- **Purpose:** shows eight directions in a see-through pendant compass, with north told apart at a glance.
- **Seat:** lies on a flat glass face (the datum) in a 16.23 mm bore. A ring of 15.4 mm inside and 16.1 mm outside diameter clamps it from above; that ring's height is matched to this part.
- **Needle:** turns about the bore's axis, sweeping a circle of 7.3 mm diameter. Its underside is 0.55 mm above the datum.
- **View:** at least 8 mm clear through the middle; the window above is 15.4 mm across.
- **Load:** up to 100 N of thumb force, passed through the clamped edge.
- Nothing here may disturb a magnet. The air may be damp, and the part never moves.
- **Quantity:** 1,200 a year.

Brass does not disturb the needle, and it cuts and engraves cleanly. The dial is laser cut from 0.3 mm C260 sheet, engraved with a pointed mill and gilded, with no nickel underneath.

The outside is 16.1 mm, a loose fit in the bore. The opening is the outline of two squares on an 11.5 mm circle, turned 45° to each other. That leaves eight inward teeth, so the shape itself points out the directions. Between the tooth tips 8.8 mm stays clear, and the needle, which turns 0.25 mm above the dial, stays 0.76 mm inside them.

Each tooth carries a mark. Seven have a tick, 0.4 mm wide and 0.12 mm deep. North has a fleur-de-lis of nine strokes. Its widest is 0.6 mm, which the 120° cutter sinks 0.17 mm deep, leaving 0.13 mm of brass. This is what sets the sheet's thickness.

The clamped edge has an area of 17 mm², so 100 N presses it with about 6 MPa.

The model, in OpenSCAD:

```openscad
// Dial. North along +y. The opening is two squares; a mark stands on each tooth between their corners.

$fn = 96;

DIAL_D = 16.1;
DIAL_T = 0.3;  // thick enough to be engraved
STAR_D = 11.5;  // over the points of the opening
POINTS = 8;
GRAVER_ANGLE = 120;
TICK = [[0, 4.9], [0, 6.1], 0.4];  // a stroke of the graver: from, to, width
LILY_MIDDLE = [[[0, 4.9], [0, 5.9], 0.3], [[0, 6], [0, 6.4], 0.55], [[-0.4, 5.5], [0.4, 5.5], 0.15]];
LILY_SIDE = [[[0.95, 5.8], [1.1, 6.05], 0.6], [[0.8, 5.8], [0.5, 5.15], 0.2], [[0.55, 5.15], [0.9, 5.1], 0.15]];

step = 360 / POINTS;
eps = 0.01;

function groove_depth(width) = width / 2 / tan(GRAVER_ANGLE / 2);

// The vee groove, with round ends, that the graver cuts below z = 0.
module make_stroke(start, end, width) {
    depth = groove_depth(width);
    hull()
        for (point = [start, end])
            translate([point[0], point[1], -depth])
                cylinder(h = depth + eps, r1 = 0, r2 = (depth + eps) * tan(GRAVER_ANGLE / 2));
}

module tick() {
    make_stroke(TICK[0], TICK[1], TICK[2]);
}

module north() {
    for (stroke = LILY_MIDDLE)
        make_stroke(stroke[0], stroke[1], stroke[2]);
    for (side = [0, 1])
        mirror([side, 0, 0])
            for (stroke = LILY_SIDE)
                make_stroke(stroke[0], stroke[1], stroke[2]);
}

module dial() {
    difference() {
        cylinder(h = DIAL_T, d = DIAL_D, $fn = 360);

        for (turn = [step / 2, -step / 2])
            rotate(turn)
                translate([0, 0, -eps])
                    cylinder(h = DIAL_T + 2 * eps, d = STAR_D, $fn = 4);

        translate([0, 0, DIAL_T]) {
            north();
            for (i = [1 : POINTS - 1])
                rotate(i * step)
                    tick();
        }
    }
}

dial();
```
